Needed: 100 a year of a fitting that ties a thin lattice rod to the rolling ring of a caged drone. A mirrored fitting sits on the ring's other face, and the same two screws hold both.

Take the datum at radius 240 mm, in the middle of the ring's thickness: x away from the axle, y along the ring, z out of its face.

- Ring: 2 mm thick, from radius 231 to 250 mm, with M2 screws at y = ±14 mm and a 22 x 9 mm slot between them.
- Rod: solid carbon, 2 mm diameter. Its axis passes through the datum toward (-16.9, -19.5, 46.5), and its end stops 3 to 4 mm from the datum.
- Load: up to about 200 N along the rod in a hard landing.
- Stay within the ring's edges.

The rod leans 29 degrees from the ring's normal, in two directions at once. Sintered PA12 makes that compound angle without a fixture.

The socket is 7 mm across and runs to 14 mm from the datum, leaving 10 mm or more of rod in glue. At 200 N the bond sees about 200 / (π × 2 × 10.5) = 3 MPa. The bore is 2.3 mm with a flared mouth, so epoxy fills the gap while a jig sets the angle.

The base is a plate 38 mm long, 16 wide and a solid 4 mm thick. It narrows to 10 mm at the ends, beyond the screws. A 7 mm round recess at each screw goes down to a 1 mm floor, so that short screws reach through both fittings. The socket lands between the screws, over the ring's slot, so the plate has to carry its pull to both of them. The underside is flat and prints that way.

A rod that pulls sets the thickness. At 200 N the socket lifts with 175 N, or 88 N at each screw. Over the 10 mm or so from screw to socket that makes 880 N·mm. A tray with a 1 mm floor, a 3 mm rim and a thin rib would save about 1 g, but its section modulus is only about 6.2 mm³: 142 MPa, where sintered PA12 breaks near 48. In the solid plate the stress is 880 / (16 × 4² / 6) = 21 MPa.

The floor of each recess is a 1 mm disc, held at its edge and loaded by the screw's 3.8 mm head. At 88 N it sees about 6 × 88 / (4π) × (1 − 3.8² / 7²) = 30 MPa, more than the plate does, so the recess is no wider than a nut driver needs.

CAD program (FreeCAD, mm):

```python
"""Right foot."""

import math
import FreeCAD as App
import Part
from FreeCAD import Vector

BOND = 0.3
LEAD_IN = 0.3
FOOT_R, FOOT_ANGLE = 240, 17
RIM_R, RIM_H, RIM_ANGLE = 224, 46.5, 22
ROD_D = 2
RING_T = 2
FISH_T, FISH_FLOOR, FISH_RECESS_D = 4, 1, 7  # solid, but for a recess at each screw, down to a floor
FOOT_L, FOOT_W, FOOT_END_W, FOOT_BOLT = 38, 16, 10, 14  # bolts
FOOT_SOCKET_D, FOOT_SOCKET_L, FOOT_STOP = 7, 14, 3
M2_SINTERED = 2.4
Z = Vector(0, 0, 1)


def polar(r, angle, z=0):
    return Vector(r * math.cos(math.radians(angle)), r * math.sin(math.radians(angle)), z)


def toward(way):
    return App.Placement(Vector(0, 0, 0), App.Rotation(Z, way))


RIM = {hand: polar(RIM_R, hand * RIM_ANGLE, RIM_H) for hand in (1, -1)}
FOOT = {hand: polar(FOOT_R, hand * FOOT_ANGLE) for hand in (1, -1)}


def socket_bore(d, start, mouth):
    """A bonded socket along z, with a lead-in at its mouth."""
    r = (d + BOND) / 2
    points = [(0, start), (r, start), (r, mouth - LEAD_IN), (r + 2 * LEAD_IN, mouth + LEAD_IN), (0, mouth + LEAD_IN)]
    profile = Part.makePolygon([Vector(x, 0, z) for x, z in points + points[:1]])
    return Part.Face(profile).revolve(Vector(0, 0, 0), Z, 360)


def fishplate(length, width, end_width, bolt):
    """Lies on the ring's face, along y; x points away from the axle."""
    side = [(end_width / 2, -length / 2), (width / 2, -length / 4), (width / 2, length / 4), (end_width / 2, length / 2)]
    points = side + [(-x, -y) for x, y in side]
    outline = Part.makePolygon([Vector(x, y, RING_T / 2) for x, y in points + points[:1]])
    plate = Part.Face(outline).extrude(Vector(0, 0, FISH_T))
    plate = plate.makeFillet(3, [e for e in plate.Edges if e.BoundBox.ZLength > FISH_T / 2])
    for y in (-bolt, bolt):
        # recesses for the screws' heads or nuts
        recess = Part.makeCylinder(FISH_RECESS_D / 2, FISH_T, Vector(0, y, RING_T / 2 + FISH_FLOOR))
        hole = Part.makeCylinder(M2_SINTERED / 2, 2 * FISH_T, Vector(0, y, 0))
        plate = plate.cut(recess).cut(hole)
    return plate


hand = -1

tie = toward(App.Rotation(Z, -hand * FOOT_ANGLE).multVec(RIM[hand] - FOOT[hand]))
plate, bore = fishplate(FOOT_L, FOOT_W, FOOT_END_W, FOOT_BOLT), socket_bore(ROD_D, FOOT_STOP, FOOT_SOCKET_L)

socket = Part.makeCylinder(FOOT_SOCKET_D / 2, FOOT_SOCKET_L).transformed(tie.toMatrix())
size = 4 * FOOT_SOCKET_D
below = Part.makeBox(size, size, size, Vector(-size / 2, -size / 2, RING_T / 2 + FISH_FLOOR / 2 - size))
foot = socket.cut(below).fuse(plate).removeSplitter()
foot = foot.cut(bore.transformed(tie.toMatrix()))

result = foot
Part.show(result)
```
